Driven half of a robot's upper arm; an idle half closes it at z = 0. Datum: shoulder axis, y toward the elbow, this half on the -z side.

- Shoulder reducer: output 64 mm across, face at z = -80, eight M8 threads on a 42 mm circle. Its fixed body is 86 mm across.
- Elbow reducer at y = 310: flange 93 mm, seat at z = -76, pilot 56 mm, eight M5 on an 82 mm circle. Its input shaft comes out through a 28 mm bearing and a 21 mm seal to a belt.
- Elbow motor: 60 mm square, 88 mm long, lying across at y = 107.5 from z = -78. Its tail is 48 mm round. It hangs on a 5 mm plate, which four M4 screws hold at 62 x 89 mm and which slides 1.5 mm either way to tighten the belt.
- A moulded cover closes the belt's side at z = -90, on eight M4 screws.
- The forearm, 64 mm in radius, folds to 19 degrees from this arm and rolls there. Its axis passes the elbow's at 40 mm.
- Between the two halves lie the shoulder's head, 64 mm in radius, and the elbow casing. Both reach z = -58.
- The arm swings 65 degrees back and 150 forward from upright. A fixed lug in a rubber boot stands 86 mm from the shoulder axis, behind it and 35 degrees below level, and reaches z = -80. It stops the arm just past both ends: it meets a lump on the arm in front and the arm's rear edge behind.
- Torque: 204 N m at peak.
- 1,500 a year; floury air, wiped daily.

The piece has to be a stiff link and a gearcase at once, with deep seats on both faces. At 1,500 a year that suits A356 cast in a gravity die with the web downward, then milled from two sides and painted. Walls are 5.5 mm and flanks have 1.5 degrees of draft.

A cheek from z = -60 to -90 holds both reducers. The shoulder's output sits in a 64 mm pilot, and its M8 screws pass through 10 mm of metal. The elbow's pilot, bearing seat and seal seat are bored from the same side, so they are in line.

Between the joints a hollow web runs in to z = 0 and surrounds the motor. A 52 mm window lets the 48 mm tail through, and four M6 threads round it take the other half.

The folded forearm would hit a plain web. So the web has a round hollow of 66.5 mm radius, a little more than the forearm's, with a wall of 3.5 mm behind it.

CAD program (build123d, mm):

```python
"""Drive arm. J2 is the shoulder joint, J3 the elbow joint."""

import math
from collections import namedtuple
from functools import cache
from itertools import groupby
from build123d import *

X, Y, Z = Vector(1, 0, 0), Vector(0, 1, 0), Vector(0, 0, 1)
UPPER_ARM = 310
ELBOW_OFFSET = 40
FOREARM = 305
J3_DOWN = 71
WALL = 5.5
STOCK = 1.5
DRAFT = 1.5
SLOPE = math.tan(math.radians(DRAFT))
LEAD_IN = 0.5
PILOT_DEPTH = 2
TIGHT = 0.01
PITCH = {3: 0.5, 4: 0.7, 5: 0.8, 6: 1, 8: 1.25, 10: 1.5, 12: 1.75}
CLEAR = {3: 3.4, 4: 4.5, 5: 5.5, 6: 6.6, 8: 9}
DRILL_POINT = 140
NOTCH = 4  # width and depth of the zero notches
Unit = namedtuple("Unit", "size ratio out out_t body flange front flange_t length tail pcd holes screw out_pcd out_holes out_screw hollow")
Hollow = namedtuple("Hollow", "bore shaft end pcd length post_pcd post_screw post")
J1_GEAR = Unit(25, 80, 76, 17, 90, 115, 12, 9, 48.5, 90, 102, 12, 4, 57, 10, 5, Hollow(29, 35, 42, 35.5, 55.5, 77, 5, 22))
J2_GEAR = Unit(25, 100, 64, 17, 86, 107, 36, 10, 49, 70, 96, 10, 5, 42, 8, 8, None)
J3_GEAR = Unit(20, 80, 52, 14, 72, 93, 28, 10, 41, 56, 82, 8, 5, 32, 8, 6, None)
J5_GEAR = Unit(17, 80, 40, 14, 49.5, 62, 6.5, 20, 26.5, 62, 56, 10, 3, 30, 8, 4, None)
J6_GEAR = J5_GEAR._replace(ratio=50, out_holes=12, out_screw=3)
J1_SCREW_STEP = 28
J2_FACE_RING = (24, 1.5)
SQUEEZED = 0.8
B6902 = (15, 28, 7)
J3_SEAL = (15, 21, 3)
Belt = namedtuple("Belt", "teeth driven driver width")
J3_BELT = Belt(173, 40, 36, 9)
BELT_PITCH = 3


def pitch_radius(teeth):
    return teeth * BELT_PITCH / (2 * math.pi)


def centres(belt):
    """The distance of the two pulleys."""
    r1, r2 = pitch_radius(belt.driven), pitch_radius(belt.driver)
    free = belt.teeth * BELT_PITCH - math.pi * (r1 + r2)
    return (free + math.sqrt(free ** 2 - 8 * (r1 - r2) ** 2)) / 4


def oblong(x0, x1, y0, y1, r):
    """A rectangle as the circles (x, y, r) of its corners."""
    return ((x0 + r, y0 + r, r), (x1 - r, y0 + r, r), (x1 - r, y1 - r, r), (x0 + r, y1 - r, r))


J2_FACE = 80
CHEEK_IN, CHEEK_OUT, CHEEK_FLOOR, CHEEK_PARTING = 60, 90, 65.5, 64
ARM_END_R, ARM_WAIST, WAIST_R, SHOULDER_R, SHOULDER_OUT = 53, 50, 1500, 68, 83
ARM_SIDE = ((0, 0, ARM_END_R), (ARM_WAIST + WAIST_R, UPPER_ARM / 2, -WAIST_R), (0, UPPER_ARM, ARM_END_R), (-ARM_WAIST - WAIST_R, UPPER_ARM / 2, -WAIST_R))
DOG_AT, DOG_R = (72, 156), 11  # the lump that meets the stop of J2
WEB = ((-15, 92.5, 25), (30, 80.5, 13), (21, 123.5, 21), (-8, 128.5, 18), (-22, 128, 18))  # at the seam of the two halves
WEB_FLARE, WEB_FLOOR, WEB_BOLTS, WEB_WINDOW = 46, 10.5, (48, 45), 52
HOLLOW_R, HOLLOW_WALL, HOLLOW_SPAN = 66.5, 3.5, (80, 155)  # the web's hollow about the folded forearm's axis, and from where to where along it
ARM_PAD, ARM_PADS, SPINE_PAD = 78, ((-31, 63), (31, 63), (31, 152), (-31, 152)), (16, 215)
BELT_ROOM = oblong(-44, 44, 52, 258, 10)
ELBOW_HUB = 75
ARM_EARTH = Vector(-22, 222, ARM_PAD)
ARM_COVER_SCREWS = tuple((s * x, y, 90 - 90 * s) for x, y in ((47, 22), (45, 117), (45.5, 228), (47, 310)) for s in (1, -1))
J3_FACE = 38


def across(way):
    """The two axes that lie square to a way."""
    return (Y, Z) if abs(way.X) > 0.5 else (Z, X) if abs(way.Y) > 0.5 else (X, Y)


def stand(point, way, x_dir=None):
    """A place at the point, with its z along the way."""
    return Location(Plane(Vector(point), x_dir=x_dir or across(way)[0], z_dir=way))


def polar(radius, angle, z=0):
    return Vector(radius * math.cos(math.radians(angle)), radius * math.sin(math.radians(angle)), z)


def ring(centre, way, pcd, count, start=0.0):
    """The points of a bolt circle."""
    u, v = across(way)
    return [Vector(centre) + u * p.X + v * p.Y for p in (polar(pcd / 2, start + 360 * k / count) for k in range(count))]


def grid(centre, way, a, b):
    """The four corners of a rectangle of holes."""
    u, v = across(way)
    return [Vector(centre) + u * (i * a / 2) + v * (j * b / 2) for i in (-1, 1) for j in (-1, 1)]


def spot(frame, *point):
    """A point of a frame, seen from outside it."""
    return (frame * Pos(*point)).position


def outline(corners, inset=0.0, z=0.0):
    """The face inside a band laid anticlockwise round circles (x, y, r); a negative r is a hollow."""
    circles, lines = [(Vector(x, y, z), r - inset) for x, y, r in corners], []
    if len(circles) == 1:
        return Face(Wire.make_circle(circles[0][1], Plane(circles[0][0])))
    for (a, ra), (b, rb) in zip(circles, circles[1:] + circles[:1]):
        out = polar(1, math.degrees(math.atan2((b - a).Y, (b - a).X) - math.acos((ra - rb) / (b - a).length)))
        lines.append(Edge.make_line(a + out * ra, b + out * rb))
    return Face(Wire([e for a, b in zip(lines, lines[1:] + lines[:1]) for e in (a, Edge.make_tangent_arc(a @ 1, a % 1, b @ 0))]))


def slab(corners, *levels):
    """A solid through an outline at levels (z, inset), with straight flanks."""
    return Solid.make_loft([outline(corners, inset, z).outer_wire() for z, inset in levels], ruled=True)


def drafted(corners, start, end, inset=0.0, edge=0.0):
    """A prism that narrows by the draft from z = start to end, where its edge is rounded."""
    with BuildPart() as prism:
        add(slab(corners, (start, inset), (end, inset + SLOPE * abs(end - start))))
        if edge:
            fillet(prism.faces().sort_by(Axis.Z)[-1 if end > start else 0].edges(), edge)
    return prism.part


def prism(corners, way, start, end, inset=0.0):
    """A straight prism along the axis of the way, between two places on that axis."""
    u, v = across(way)
    return stand((0, 0, 0), u.cross(v)) * Solid.extrude(outline(corners, inset, start), Z * (end - start))


def rod(point, way, d, length):
    return Solid.make_cylinder(d / 2, length, Plane(stand(point, way)))


def broken(profile):
    """A profile's points (r, z), each corner (r, z, c) chamfered by c."""
    points = []
    for before, (r, z, *c), after in zip(profile[-1:] + profile[:-1], profile, profile[1:] + profile[:1]):
        steps = [Vector(p[0] - r, p[1] - z).normalized() * c[0] for p in (before, after)] if c else [Vector()]
        points += [(r + s.X, z + s.Y) for s in steps]
    return [p for p, q in zip(points, points[1:] + points[:1]) if math.dist(p, q) > 1e-6]


def turned(profile):
    """A profile (r, z) revolved about z."""
    with BuildPart() as piece:
        with BuildSketch(Plane.XZ) as half:
            with BuildLine():
                Polyline(broken(list(profile)), close=True)
            make_face()
        revolve(half.sketch, Axis.Z)
    return piece.part


Cut = namedtuple("Cut", "kind name way spots d depth more")


def faced(name, way, point):
    """All that stands beyond the point is milled off."""
    return Cut("face", name, way, [Vector(point)], 0, 0, {})


def pocket(name, way, floor, corners, depth, inset=0.0, band=None, stock=None):
    """A pocket with its floor at that point; band: only so much of its rim has metal in it; stock: only so much stands on its floor."""
    return Cut("pocket", name, way, [Vector(floor)], 0, depth, dict(corners=corners, inset=inset, band=band, stock=stock))


def bore(name, way, mouth, d, depth, cast=0.0, fit=False, island=0.0):
    """A round recess, opened from the size that is there, or round an island that stays; a fit is finished to H7 and has a lead-in."""
    return Cut("bore", name, way, [Vector(mouth)], d, depth, dict(cast=cast, fit=fit, island=island))


def drilled(name, way, spots, d, depth):
    return Cut("drill", name, way, [Vector(p) for p in spots], d, depth, {})


def tapped(name, way, spots, d, depth):
    return Cut("tap", name, way, [Vector(p) for p in spots], d, depth, dict(drill=round(d - PITCH[d], 1), deep=depth + 2.5 * PITCH[d]))


def slot(name, way, points, width, depth):
    """A round-ended slot: straight between two points, or an arc through three."""
    return Cut("slot", name, way, [Vector(p) for p in points], width, depth, {})


def ring_seat(way, mouth, size, cast=0.0):
    """The recess of an O-ring that lies against its wall."""
    return bore("seat of the O-ring", way, mouth, size[0] + 2 * size[1] + (0.8 if cast else 0), SQUEEZED * size[1], cast)


def zero_notch(axis, way, centre, out, radius, depth=NOTCH):
    """Each link has one at its joint; a stepped key that lies in both sets the axis to its home."""
    return slot(f"zero notch of {axis}", way, [Vector(centre) + out * (radius + k * NOTCH) for k in (0, 2)], NOTCH, depth)


def point_length(d):
    return d / 2 / math.tan(math.radians(DRILL_POINT / 2))


def removed(cut):
    """The solids that a feature takes away."""
    r, depth, more, first = cut.d / 2, cut.depth, cut.more, cut.spots[0]
    if cut.kind == "face":
        return [rod(first, cut.way, 1000, 10)]
    if cut.kind == "pocket":
        level = sum(first)
        return [prism(more["corners"], cut.way, level, level + depth * sum(cut.way), more["inset"])]
    if cut.kind == "slot":
        plane = Plane(stand(first, cut.way))
        points = [plane.to_local_coords(p) for p in cut.spots]
        with BuildPart() as groove:
            with BuildSketch(plane):
                if len(points) == 3:
                    SlotArc(Edge.make_three_point_arc(*points), cut.d)
                else:
                    add(outline([(p.X, p.Y, r) for p in points]))
            extrude(amount=depth, dir=-cut.way)
        return [groove.part]
    lead = LEAD_IN * more.get("fit", False)
    if cut.kind == "journal":
        profile = [(r - lead, 0), (r, -lead), (r, -depth), (more["clear"] / 2, -depth), (more["clear"] / 2, 0)]
    elif cut.kind in ("bore", "sink"):
        island = more.get("island", 0) / 2
        profile = [(island, 0), (r + lead, 0), (r, -lead), (r, -depth), (island, -depth)]
    else:
        drill, deep = more.get("drill", cut.d), more.get("deep", depth)
        profile = [(0, 0), (r, 0), (r, -depth), (drill / 2, -depth), (drill / 2, -deep), (0, -deep - point_length(drill))]
    tool = turned(profile)
    return [stand(p, cut.way) * tool for p in cut.spots]


def flange_holes(gear, centre, way):
    return ring(centre, way, gear.pcd, gear.holes, 0 if gear.holes % 4 else 180 / gear.holes)


def output_holes(gear, centre, way):
    """The screw places on a reducer's output. Both special cases are for other joints; those of the shoulder are evenly spaced."""
    if gear == J1_GEAR:
        return [spot(stand(centre, way, X), polar(gear.out_pcd / 2, J1_SCREW_STEP * (k - (gear.out_holes - 1) / 2))) for k in range(gear.out_holes)]
    holes = ring(centre, way, gear.out_pcd, gear.out_holes, 180 / gear.out_holes)
    return [holes[k] for k in (2, 3, 5, 6, 8, 9)] if gear == J6_GEAR else holes


J3_MOTOR_Y = UPPER_ARM - centres(J3_BELT)
J2_NOTCH = polar(1, 195)


def web(side, start, end, wall=0.0):
    """The web flares from the seam to the cheek, so that the fork ends in a round throat."""
    sections = []
    for k in range(5):
        z = start + (end - start) * k / 4
        flare = WEB_FLARE * (z / CHEEK_IN) ** 2 * (0.85 if wall else 1)
        shifts = ((0, 0), (0, 0), (0, flare), (0.15 * flare, flare), (0, 0))
        sections.append(outline([(x + dx, y + dy, r) for (x, y, r), (dx, dy) in zip(WEB, shifts)], wall - SLOPE * z, side * z).outer_wire())
    return Solid.make_loft(sections)


def web_hollow(wall=0.0):
    """The forearm rolls in it while J3 is folded right down."""
    folded, (start, end) = Pos(0, UPPER_ARM) * Rot(0, 0, J3_DOWN) * Pos(-FOREARM, ELBOW_OFFSET), HOLLOW_SPAN
    return folded * rod(X * start, X, 2 * (HOLLOW_R + wall), end - start)


def cheek(corners, side, top, edge):
    """A slab that is drafted both ways from the parting."""
    with BuildPart() as plate:
        add(slab(corners, *((side * z, SLOPE * abs(z - CHEEK_PARTING)) for z in (CHEEK_IN, CHEEK_PARTING, top))))
        if edge:
            fillet(plate.faces().sort_by(Axis.Z)[-1 if side > 0 else 0].edges(), edge)
    return plate.part


@cache
def arm_casting(side):
    rim, dog = CHEEK_OUT + STOCK, polar(*DOG_AT)
    blends = [polar(SHOULDER_R + 8.2, DOG_AT[1] + turn) for turn in (-15, 15)]
    with BuildPart() as arm:
        add(cheek(ARM_SIDE, side, rim, 0))
        add(cheek([(0, 0, SHOULDER_R), (blends[0].X, blends[0].Y, -8), (dog.X, dog.Y, DOG_R), (blends[1].X, blends[1].Y, -8)], side, SHOULDER_OUT, 9))
        add(web(side, -STOCK, CHEEK_IN + 1) - web_hollow())
        with BuildPart(mode=Mode.SUBTRACT):  # the room under the cover and in the web, less its bosses
            if side > 0:
                add(drafted(ARM_SIDE, rim, CHEEK_FLOOR, WALL, 3))
                add(drafted([(0, UPPER_ARM, ARM_END_R + 1)], CHEEK_IN, ELBOW_HUB, edge=3), mode=Mode.SUBTRACT)
                add(drafted([(0, 0, SHOULDER_R - 5)], CHEEK_IN, SHOULDER_OUT - 2, edge=3), mode=Mode.SUBTRACT)
                add([drafted([(x, y, 6.5)], CHEEK_IN, ARM_PAD + 1) for x, y, *_ in (SPINE_PAD, ARM_EARTH)], mode=Mode.SUBTRACT)
            else:
                add(drafted(BELT_ROOM, -rim, -CHEEK_FLOOR, edge=3))
                add(drafted([(0, 205, 3), (0, 262, 3)], -CHEEK_IN, -ARM_PAD, edge=1.5), mode=Mode.SUBTRACT)  # rib
            add(web(side, WEB_FLOOR + (side > 0), CHEEK_FLOOR + 4, WALL) - web_hollow(HOLLOW_WALL))  # side 1 is the idle half, whose floor has stock for the screws' seats
            for x, y in ARM_PADS[1 + side:]:
                add(drafted([(x, y, 7), (1.6 * x, y, 7)], side * WEB_FLOOR, side * (ARM_PAD + 1)), mode=Mode.SUBTRACT)
            for x, y, _ in ARM_COVER_SCREWS:
                add(drafted([(x, y, 6), (1.2 * x, y, 6)], side * CHEEK_IN, side * (rim + 1)), mode=Mode.SUBTRACT)
        if side > 0:
            add(drafted([(0, 0, 52)], CHEEK_IN, ELBOW_HUB - 1, edge=3), mode=Mode.SUBTRACT)
            add(drafted([(0, UPPER_ARM, 27)], CHEEK_IN, ELBOW_HUB - WALL, edge=3), mode=Mode.SUBTRACT)
        else:
            add(drafted([(0, 0, J2_GEAR.body / 2)], -CHEEK_IN, PILOT_DEPTH + STOCK - J2_FACE, edge=3), mode=Mode.SUBTRACT)
            add(drafted([(0, UPPER_ARM, J3_GEAR.flange / 2 - 1)], -CHEEK_IN, STOCK - J3_SEAT, edge=3), mode=Mode.SUBTRACT)
            add(drafted([(0, J3_MOTOR_Y, WEB_WINDOW / 2 - 2)], STOCK, WALL - WEB_FLOOR, edge=2), mode=Mode.SUBTRACT)
    return arm.part


J3_SEAT = J3_FACE + J3_GEAR.front + J3_GEAR.flange_t
J3_AXIS, J3_BEARING_Z = Y * UPPER_ARM, CHEEK_OUT - J3_SEAL[2] - 0.5
J2_OUTPUT_SCREWS = output_holes(J2_GEAR, -Z * J2_FACE, Z)
J3_FLANGE_SCREWS = flange_holes(J3_GEAR, J3_AXIS - Z * J3_SEAT, Z)
WEB_SCREWS = grid(Y * J3_MOTOR_Y, Z, *WEB_BOLTS)
J3_PLATE_SCREWS = [Vector(x, y, -ARM_PAD) for x, y in ARM_PADS]
J2_GREASE, J3_GREASE = [-Z * CHEEK_OUT], ring(J3_AXIS - Z * CHEEK_OUT, Z, 49, 2)
DRIVE_ARM_CUTS = [
    faced("cover seat", -Z, -Z * CHEEK_OUT),
    pocket("seat of the motor plate", -Z, -Z * ARM_PAD, oblong(-38.5, 38.5, 54, 161, 5.5), 2, band=16),
    tapped("motor plate screws", -Z, J3_PLATE_SCREWS, 4, 9),
    tapped("cover screws", -Z, [(x, y, -CHEEK_OUT) for x, y, _ in ARM_COVER_SCREWS], 4, 8.5),
    tapped("grease inlet and outlet of J3", -Z, J3_GREASE, 3, 12),
    tapped("grease inlet of J2", -Z, J2_GREASE, 5, CHEEK_OUT - J2_FACE + 1),
    faced("seam of the web", Z, (0, 0, 0)),
    bore("window for the encoder", Z, Y * J3_MOTOR_Y, WEB_WINDOW, WEB_FLOOR + 2),
    tapped("web screws", Z, WEB_SCREWS, 6, WEB_FLOOR + 3.5),
    bore("bell of J2", Z, -Z * CHEEK_IN, J2_GEAR.body + 3, J2_FACE - PILOT_DEPTH - CHEEK_IN, J2_GEAR.body - 8),
    bore("floor of the bell", Z, -Z * (J2_FACE - PILOT_DEPTH - STOCK), J2_GEAR.body, STOCK),
    bore("pilot of the J2 output", Z, -Z * (J2_FACE - PILOT_DEPTH), J2_GEAR.out, PILOT_DEPTH, fit=True),
    drilled("J2 output screws", Z, J2_OUTPUT_SCREWS, CLEAR[8], CHEEK_OUT - J2_FACE + 0.5),
    ring_seat(Z, -Z * J2_FACE, J2_FACE_RING),
    zero_notch("J2", Z, -Z * CHEEK_IN, J2_NOTCH, SHOULDER_R - 1),
    zero_notch("J3", Z, J3_AXIS - Z * CHEEK_IN, X, ARM_END_R - 0.5),
    bore("bell of J3", Z, J3_AXIS - Z * CHEEK_IN, J3_GEAR.flange + 1, J3_SEAT - CHEEK_IN, J3_GEAR.flange - 10),
    bore("seat of J3", Z, J3_AXIS - Z * (J3_SEAT - STOCK), J3_GEAR.flange - 2, STOCK),
    bore("pilot of J3", Z, J3_AXIS - Z * J3_SEAT, J3_GEAR.tail, 3.5, fit=True),
    bore("seat of the input bearing", Z, J3_AXIS - Z * (J3_SEAT + 3.5), B6902[1] - TIGHT, J3_BEARING_Z - J3_SEAT - 3.5, fit=True),
    bore("seat of the lip seal", Z, J3_AXIS - Z * J3_BEARING_Z, J3_SEAL[1], J3_SEAL[2] + 1, fit=True),
    tapped("J3 flange screws", Z, J3_FLANGE_SCREWS, 5, CHEEK_OUT - J3_SEAT + 2),
]
blank = arm_casting(-1)
cuts = DRIVE_ARM_CUTS

with BuildPart() as piece:
    add(blank)
    for _, side in groupby(cuts, lambda cut: cut.way):
        add([solid for cut in side for solid in removed(cut)], mode=Mode.SUBTRACT)

result = piece.part
```
